For the figure of a waitress robot we need the shell between waist and neck, 120 a year. It carries no arms and no head. Datum: the robot's axis at the shell's lower edge, front at -y, mm.

- Inside stands a steel column, 40 square, centred at y 14, with shoulder stubs 128 across in all. The shell goes on from above.
- Two M6 screws from behind, at z 12 and 228, hold it to the column over spacers that end at y 72.
- A flat control panel, 104 x 200, is fixed to its back, centred at z 120. Its screws stand at ±47 and ±86 from there. Devices behind it need 80 x 180. A hand may push it with 50 N.
- Ball shoulders, 134 across and 150 high, are centred at x ±147, y 14.5, z 188. Arm blocks 35 square and a cable pass inward there.
- The top lies at z 251. The neck's flange, 70 across, sits above it, centred at y 14, and must be able to pass through.
- The tray begins 185 ahead of the axis.

The shell is a closed, rounded body with hollows in its sides, so I rotomould it in PA6 in one piece, 4 mm thick. There are no halves to join, and the tool suits 120 a year. Five openings are then routed: hem, neck, both shoulders and the back.

The back is a flat at y 76, so its inner face lies on the spacers at y 72. The opening there is 84 x 188 and leaves a rim for the panel's four screws. The two M6 holes lie above and below the panel.

Each side has a hollow that follows the shoulder ball with a 2 mm gap, so paint doesn't rub. A way of 40 x 50 passes the 35 mm arm block, and its extra height is for the cable.

The neck hole is 76 mm, so the flange passes with 3 mm to spare all round. The bust reaches 147 forward and stays 38 short of the tray.

The model, in CadQuery:

```python
"""Torso."""

import math
import cadquery as cq

SIDES = (1, -1)  # left, right
BACK = (0, 1, 0)
CLEAR = {3: 3.4, 4: 4.5, 5: 5.5, 6: 6.6, 8: 9}


def square(x, y):
    return [(sx * x, sy * y) for sy in (-1, 1) for sx in SIDES]


WALL = 4
BAND_Z, BAND_H = 970, 120
TORSO_Z, TORSO_H = BAND_Z + BAND_H, 251
TORSO = [(-20, 89, 86, 85, 2.2), (0, 89, 88, 87, 2.2), (32, 90, 93, 92, 2.3), (58, 91, 103, 93, 2.35), (84, 93, 128, 94, 2.4), (112, 95, 147, 95, 2.4), (144, 96, 136, 96, 2.4),
         (176, 96, 108, 96, 2.3), (205, 93, 80, 95, 2.25), (230, 83, 58, 88, 2.15), (245, 66, 43, 76, 2.1), (254, 44, 29, 60, 2)]
BODY_Y = 14  # column and neck
ARM_X = 147
SHOULDER_Z = 1278
BALL_D = 134
BALL_H = 150
BALL_GAP = 2
CONSOLE_Y = 76
CONSOLE_Z = 120
CONSOLE_WAY = (84, 188, 8)
CONSOLE_SCREWS = square(47, 86)
TORSO_SCREWS = (12, 228)
SHOULDER_WAY = (40, 50, 3)
SHOULDER_WAY_Z = 5
TUBE = 40
TUBE_WALL = 2
BLOCK = 35
ARM_Y = BODY_Y + TUBE / 2 - TUBE_WALL - BLOCK / 2
NECK_FLANGE = 70
NECK_HOLE = NECK_FLANGE + 6


def blend(rows, count):
    """Rows at even steps, on curves that pass through the given ones and never overshoot them."""
    steps = [math.hypot(b[0] - a[0], max(abs(v - u) for u, v in zip(a[1:-1], b[1:-1]))) for a, b in zip(rows, rows[1:])]
    rates = [[(v - u) / h for u, v in zip(a, b)] for a, b, h in zip(rows, rows[1:], steps)]
    slopes = [rates[0], *([2 * p * q / (p + q) if p * q > 0 else 0 for p, q in zip(a, b)] for a, b in zip(rates, rates[1:])), rates[-1]]
    out = []
    for i in range(count):
        s, k = i * sum(steps) / (count - 1), 0
        while k < len(steps) - 1 and s > steps[k]:
            s, k = s - steps[k], k + 1
        t, h = s / steps[k], steps[k]
        out.append([(1 + 2 * t) * (1 - t) ** 2 * a + t * (1 - t) ** 2 * h * p + t * t * (3 - 2 * t) * b + t * t * (t - 1) * h * q
                    for a, b, p, q in zip(rows[k], rows[k + 1], slopes[k], slopes[k + 1])])
    return out


def radius(row, angle):
    """How far a row's outline lies from the axis, at an angle in radians from +x."""
    _, half, front, back, n = row
    return (abs(math.cos(angle) / half) ** n + abs(math.sin(angle) / (back if math.sin(angle) > 0 else front)) ** n) ** (-1 / n)


def skin(rows, wall=0.0, count=24, spokes=32):
    """The smooth solid through the rows; with a wall, the room inside it."""
    rows = blend(rows, count)
    angles = [math.pi / 2 + 2 * math.pi * j / spokes for j in range(spokes)]
    wires = []
    for i, row in enumerate(rows):
        below, above = rows[max(i - 1, 0)], rows[min(i + 1, count - 1)]
        slopes = [(radius(above, a) - radius(below, a)) / (above[0] - below[0]) for a in angles]
        mean = sum(slopes) / spokes
        rise = wall * mean / math.hypot(1, mean)
        points = []
        for a, slope in zip(angles, slopes):
            r = radius(row, a)
            swing = (radius(row, a + 0.01) - radius(row, a - 0.01)) / (0.02 * r)
            r += slope * rise - wall * math.hypot(1, slope, swing)
            points.append(cq.Vector(r * math.cos(a), r * math.sin(a), row[0] + rise))
        edge = cq.Edge.makeSpline(points, periodic=True, parameters=list(range(spokes + 1)))
        wires.append(cq.Wire.assembleEdges([edge]))
    return cq.Workplane(obj=cq.Solid.makeLoft(wires))


def torso_skin(wall=0.0):
    return skin(TORSO, wall, 36)


def ball_body(wall=0.0):
    across, up = BALL_D / 2 - wall, BALL_H / 2 - wall
    return (
        cq.Workplane("XZ")
        .moveTo(0, -up)
        .ellipseArc(up, across, 0, 180, rotation_angle=-90)
        .close()
        .revolve(360, (0, 0, 0), (0, 1, 0))
    )


def torso_body(wall=0.0):
    """With a flat back for the console, and a hollow for each shoulder ball."""
    size = 2 * ARM_X
    bounds = (
        cq.Workplane("XY")
        .box(size, size, TORSO_H, centered=(True, False, False))
        .translate((0, CONSOLE_Y - wall - size, -wall))
    )
    body = torso_skin(wall).intersect(bounds)
    for s in SIDES:
        ball = ball_body(-BALL_GAP - wall).rotate((0, 0, 0), (0, 0, 1), 90 - s * 90)
        body = body.cut(ball.translate((s * ARM_X, ARM_Y, SHOULDER_Z - TORSO_Z)))
    return body


CONSOLE_PLANE = cq.Plane(origin=(0, CONSOLE_Y, CONSOLE_Z), xDir=(-1, 0, 0), normal=BACK)

neck_hole = cq.Workplane("XY", origin=(0, BODY_Y, TORSO_H - 20)).circle(NECK_HOLE / 2).extrude(21)

# way for the shoulder blocks and their cables
shoulder_way = (
    cq.Workplane("YZ", origin=(0, ARM_Y, SHOULDER_Z - TORSO_Z + SHOULDER_WAY_Z))
    .rect(*SHOULDER_WAY[:2])
    .extrude(ARM_X, both=True)
    .edges("|X")
    .fillet(SHOULDER_WAY[2])
)

console_sketch = (
    cq.Sketch()
    .rect(*CONSOLE_WAY[:2])
    .vertices()
    .fillet(CONSOLE_WAY[2])
    .reset()
    .push(CONSOLE_SCREWS)
    .circle(2)
    .reset()
    .push([(0, z - CONSOLE_Z) for z in TORSO_SCREWS])
    .circle(CLEAR[6] / 2)
    .reset()
)
console_way = cq.Workplane(CONSOLE_PLANE).placeSketch(console_sketch).extrude(-WALL - 1)

torso = (
    torso_body()
    .cut(torso_body(WALL))
    .cut(neck_hole)
    .cut(shoulder_way)
    .cut(console_way)
)

result = torso
```
